Design the main tube of a pool cleaner's head, which leans at 45° and joins the foot to everything above. Stations run up its axis from the top plane of the foot flange, which the axis crosses 10 mm from the foot's centre, on the side it leans away from. The soft foot grips a level octagon, 109 mm across flats and 3.5 mm thick, by four places 24 mm wide. A valve cassette drops in from above: its nose, 46.4 mm across, is centred near station 31, it is 57 mm wide, or 65.7 mm just under its collar, and this 70 mm collar rests on the tube's end at 210 with a 3 mm key reaching 4 mm down, on the underside of the leaning tube. A nut with a round 72 × 4 thread, from 189 to 203, clamps the collar; its 74.3 mm mouth at 152 has 20 flutes, and it must not shake loose at 8 beats a second. Two ABS covers are cemented round the tube, which is 64 mm wide at 0 and 70 mm at 152, with sockets at station 50. The hose pulls with 60 N; 50,000 a year.

ABS suits a piece that is cemented to ABS covers and must hold its shape. A 60 N pull on the 400 mm² left under the thread is only 0.15 MPa, so moulding sets the 2.5 mm wall.

The mould parts on the plane of symmetry, which frees the outside thread and the two side pegs, and a core enters from each end. The cores meet at a 2.5 mm bulkhead with a 47 mm hole, which centres the cassette's nose with 0.3 mm a side. Above it the bore is at least 60 mm and widens upwards, so the cassette drops in freely.

The flange stands level on the leaning tube, and four tongues 2.5 mm long hook into the foot. Hollow pegs, 8 mm at the tip, place the covers while the cement sets. A notch in the top rim takes the key. Four pawls bite 0.45 mm into the nut's mouth and lock it against the beats.

The part in build123d (millimetres):

```python
"""Body. Inclined body tube, along z, with the foot flange, the cassette's bulkhead and the thread for the nut."""

import math
from build123d import *

LEAN = 45
AXIS_Y = -10
FLANGE_Z = 28
WALL = 2.5
DRAFT = math.tan(math.radians(0.6))
PLAY = 0.3
THREAD_DEPTH = 1
THREAD_GAP = 0.1
FLANK_PLAY = 0.25
BODY_THREAD = 72
COARSE_PITCH = 4
PAWL_R = 1.2
PAWL_BITE = 0.45
PAWL_H = 2.3
NUT_PAWLS = 4
FOOT_AF = 128
FOOT_LIP_AF = 109
FLANGE_T, TONGUE_W, TONGUE_OUT = 3.5, 24, 2.5  # four tongues snap into the foot
BODY_D, BODY_TAPER = 64, 0.04
BODY_TOP_S = 210
SEAT_S, SEAT_D = 32.5, 47  # bulkhead that centres the cassette
MOUTH_D = 57
BODY_THREAD_S = 186
PEG_S, PEG_D, PEG_X = 50, 8, 40.5
KEY_W, KEY_H = 3, 4
NUT_S = (152, 218)
NUT_MOUTH_D = 74.3
AXIS = Location((0, AXIS_Y, FLANGE_Z), (LEAN - 90, 0, 0))


def body_r(s):
    """Outer radius of the body tube."""
    return (BODY_D + BODY_TAPER * s) / 2


def outline(points, plane):
    """A polygon on a plane."""
    return Face(Wire.make_polygon([plane.from_local_coords(p) for p in points]))


def half_section(points, datum=0):
    """The section (radius, station) of a round piece whose origin lies at the datum."""
    return outline([(r, s - datum) for r, s in points], Plane.XZ)


def nut_r(major, depth):
    """Radius of a nut's drafted bore, so far before the inner end of its thread."""
    return major / 2 + THREAD_GAP + depth * DRAFT


def thread_ridge(major, pitch, start, turns, male, datum, depth=THREAD_DEPTH, pushed=1):
    """A right-hand round thread that begins at a station, in half turns; a nut is drawn tight, pushed up (1) or down (-1) against the male's flank."""
    r, way = major / 2, 1 if male else -1
    crest = r if male else nut_r(major, turns * pitch) - depth
    half = lambda at: pitch / 4 - FLANK_PLAY / 2 + way * (r - (THREAD_DEPTH - THREAD_GAP) / 2 - at)
    root, bend = crest - way * (depth + 0.15), crest - way * half(crest) * math.sqrt(0.5)
    low, low_bend, high_bend, high = [(at, 0, side * half(at)) for at, side in ((root, -1), (bend, -1), (bend, 1), (root, 1))]
    section = Face(Wire([Edge.make_line(low, low_bend), Edge.make_three_point_arc(low_bend, (crest, 0, 0), high_bend),
                         Edge.make_line(high_bend, high), Edge.make_line(high, low)]))
    ridge = Solid.sweep(section, Edge.make_helix(pitch, pitch / 2, r), is_frenet=True)
    phase = 17 + 360 * start / pitch + (0 if male else 180)
    first = start - datum + (0 if male else pushed * FLANK_PLAY)
    return [ridge.moved(Pos(0, 0, first + k * pitch / 2) * Rot(0, 0, phase + 180 * k)) for k in range(round(2 * turns))]


def octagon(across_flats, z):
    """The plan of the foot at a height."""
    r = across_flats / 2 / math.cos(math.pi / 8)
    return outline([(r * math.cos(a), r * math.sin(a)) for a in (math.pi * (k + 0.5) / 4 for k in range(8))], Plane.XY.offset(z))


def tongues(gap):
    """The plan of the flange's tongues, with a gap round them."""
    with BuildSketch(Plane.XY.offset(FLANGE_Z - FLANGE_T)) as plan:
        with PolarLocations(FOOT_LIP_AF / 2 + TONGUE_OUT + gap, 4):
            Rectangle(2 * TONGUE_OUT, TONGUE_W + 2 * gap, align=(Align.MAX, Align.CENTER))
    return plan.sketch


def roof(half, top, plane):
    """A section that falls from a ridge at x = 0 to both sides, for draft."""
    return outline([(-half, top - 10), (half, top - 10), (half, top - half * DRAFT), (0, top), (-half, top - half * DRAFT)], plane)


def body_flange():
    """The octagonal flange of the body, standing level."""
    with BuildPart() as flange:
        extrude(octagon(FOOT_LIP_AF - 0.1, FLANGE_Z - FLANGE_T), FLANGE_T)
        extrude(tongues(0), FLANGE_T)
        extrude(roof(FOOT_AF / 2, FLANGE_Z, Plane.XZ), FOOT_AF, both=True, mode=Mode.INTERSECT)
    return flange.part


start, seat = -BODY_D, SEAT_S - WALL
root = BODY_THREAD / 2 - THREAD_DEPTH
top_bore = body_r(NUT_S[0]) - WALL + (BODY_TOP_S - NUT_S[0]) * DRAFT
sole = Plane(AXIS.inverse() * Pos(0, 0, FLANGE_Z - FLANGE_T))
flange = body_flange().moved(AXIS.inverse())
with BuildPart() as body:
    revolve(half_section([(0, start), (body_r(start), start), (body_r(NUT_S[0]), NUT_S[0]), (root, BODY_THREAD_S - COARSE_PITCH),
                          (root, BODY_TOP_S - 0.3), (root - 0.3, BODY_TOP_S), (0, BODY_TOP_S)]), Axis.Z)
    split(bisect_by=sole.offset(FLANGE_T - 0.6), keep=Keep.TOP)
    add(flange)
    for side in (1, -1):  # hollow pegs for the covers
        with BuildSketch(Plane((side * BODY_D / 4, 0, PEG_S), z_dir=(side, 0, 0))):
            Circle(PEG_D / 2 + (PEG_X - BODY_D / 4) * DRAFT)
        extrude(amount=PEG_X - BODY_D / 4, taper=0.6)
        with BuildSketch(Plane((side * PEG_X, 0, PEG_S), z_dir=(-side, 0, 0))):
            Circle(PEG_D / 4)
        extrude(amount=PEG_X - body_r(PEG_S), taper=1, mode=Mode.SUBTRACT)
    revolve(half_section([(0, start), (MOUTH_D / 2 + (seat - start) * DRAFT, start), (MOUTH_D / 2, seat), (SEAT_D / 2, seat),
                          (SEAT_D / 2, SEAT_S - 0.6), (SEAT_D / 2 + 0.6, SEAT_S), (body_r(SEAT_S) - WALL, SEAT_S),
                          (body_r(NUT_S[0]) - WALL, NUT_S[0]), (top_bore, BODY_TOP_S - 0.5), (top_bore + 0.3, BODY_TOP_S),
                          (0, BODY_TOP_S)]), Axis.Z, mode=Mode.SUBTRACT)
    with Locations((0, top_bore, BODY_TOP_S)):  # takes the key of the cassette's collar, on the underside
        Box(KEY_W + PLAY, 10, 2 * KEY_H + 1, mode=Mode.SUBTRACT)
    with BuildSketch(Plane.XY.offset(NUT_S[0] + 1)):  # pawls for the ribbed nut
        with PolarLocations(NUT_MOUTH_D / 2 + PAWL_BITE - 2.2, NUT_PAWLS):
            SlotOverall(4.4, 2 * PAWL_R)
    extrude(amount=PAWL_H)
    add(thread_ridge(BODY_THREAD, COARSE_PITCH, BODY_THREAD_S, 4.5, True, 0))

result = body.part
```
